Keep dust out round a small battery door on a robot's rear plate.
1. The door is 94 × 90 mm with 5 mm corners, centred on a 70 × 66 mm opening.
2. Posts set the gap between door and plate at 2 mm.
3. The four posts are Ø7.1 and stand in the gap at (±40, ±38) from the centre.
4. The door is opened for every change of cells, so the seal must stay on it and recover each time.
5. The screws are tightened by hand and should not have to fight the seal.
6. Dry, indoors; 800 a year.

A soft seal for a fixed 2 mm gap calls for closed-cell foam. I take it 3 mm thick, so the closed door squeezes it by a third and the posts, not the foam, stop the screws. Self-adhesive sheet keeps it on the door.

A steel-rule die cuts outline, window and holes in one stroke. The outline follows the door, 94 × 90 mm, and the window follows the opening, so the band is 12 mm wide. Holes of 7.5 mm clear the posts by 0.2 mm all round. Outside each hole 3.2 mm of foam is left, which keeps the seal unbroken past the posts.

The model, in build123d:

```python
"""Door gasket."""

import math
from build123d import *

UP = (0, 0, 1)
PITCH = {3: 0.5, 4: 0.7, 5: 0.8, 6: 1.0, 8: 1.25, 10: 1.5}
RUN_OUT = 4  # pitches drilled below a blind thread
DRAFT = 1.2


def drawn_in(height, angle=DRAFT):
    return height * math.tan(math.radians(angle))


FITTING_PLAY = 0.4
BATTERY_WINDOW = (70, 66)
BATTERY_DOOR = (94, 90)
DOOR_PITCH = (80, 76)
DOOR_STANDOFF, DOOR_GASKET_T = (7.1, 4, 6), 3  # the door stands 2 off the plate, which squeezes the foam by a third


def rounded(points):
    """A face on XY through corners (x, y) or (x, y, radius)."""
    runs = []
    for before, here, after in zip(points[-1:] + points[:-1], points, points[1:] + points[:1]):
        p = Vector(*here[:2])
        if len(here) < 3:
            runs.append([p])
            continue
        a, b = (Vector(*before[:2]) - p).normalized(), (Vector(*after[:2]) - p).normalized()
        half = math.acos(a.dot(b)) / 2
        leg = here[2] / math.tan(half)
        runs.append([p + a * leg, p + (a + b).normalized() * (here[2] / math.sin(half) - here[2]), p + b * leg])
    edges = []
    for run, following in zip(runs, runs[1:] + runs[:1]):
        if len(run) == 3:
            edges.append(Edge.make_three_point_arc(*run))
        edges.append(Edge.make_line(run[-1], following[0]))
    return Face(Wire(edges))


def oblong(x0, x1, y0, y1, radius):
    return rounded([(x0, y0, radius), (x1, y0, radius), (x1, y1, radius), (x0, y1, radius)])


def turned(profile):
    """A body of revolution about Z through corners (r, z) or (r, z, radius)."""
    return Solid.revolve(Plane.XZ * rounded(profile), 360, Axis.Z)


def drill(*patterns):
    """Cuts patterns of Holes from the part being built."""
    for holes in patterns:
        r, profile = holes.d / 2, [(0, 0)]
        if holes.seat:
            profile += [(holes.seat[0] / 2, 0), (holes.seat[0] / 2, holes.seat[1]), (r, holes.seat[1])]
        else:
            profile += [(r, 0)]
        if holes.kind == "tap":
            core, floor = r - PITCH[holes.d] / 2, holes.depth + RUN_OUT * PITCH[holes.d]
            profile += [(r, holes.depth), (core, holes.depth), (core, floor), (0, floor + drawn_in(core, 20))]
        else:
            profile += [(r, holes.depth), (0, holes.depth)]
        with Locations(*(Plane(mouth, z_dir=holes.way) for mouth in holes.at)):
            add(turned(profile), mode=Mode.SUBTRACT)


def plain_outline(size, radius):
    return oblong(-size[0] / 2, size[0] / 2, -size[1] / 2, size[1] / 2, radius)


def blank(outline, *openings):
    """A flat blank: its outline less holes (d, places) and windows."""
    with BuildSketch() as sketch:
        add(outline)
        for opening in openings:
            if isinstance(opening, Face):
                add(opening, mode=Mode.SUBTRACT)
            else:
                with Locations(*(place[:2] for place in opening[1])):
                    Circle(opening[0] / 2, mode=Mode.SUBTRACT)
    return sketch.face()


def flat_piece(face, thickness, *patterns):
    with BuildPart() as piece:
        extrude(face, thickness, dir=UP)
        drill(*patterns)
    return piece.part


def corners(width, height):
    return [(sx * width / 2, sy * height / 2) for sx in (1, -1) for sy in (1, -1)]


def door_gasket_blank():
    return blank(plain_outline(BATTERY_DOOR, 5), (DOOR_STANDOFF[0] + FITTING_PLAY, corners(*DOOR_PITCH)), plain_outline(BATTERY_WINDOW, 3))


result = flat_piece(door_gasket_blank(), DOOR_GASKET_T)
```
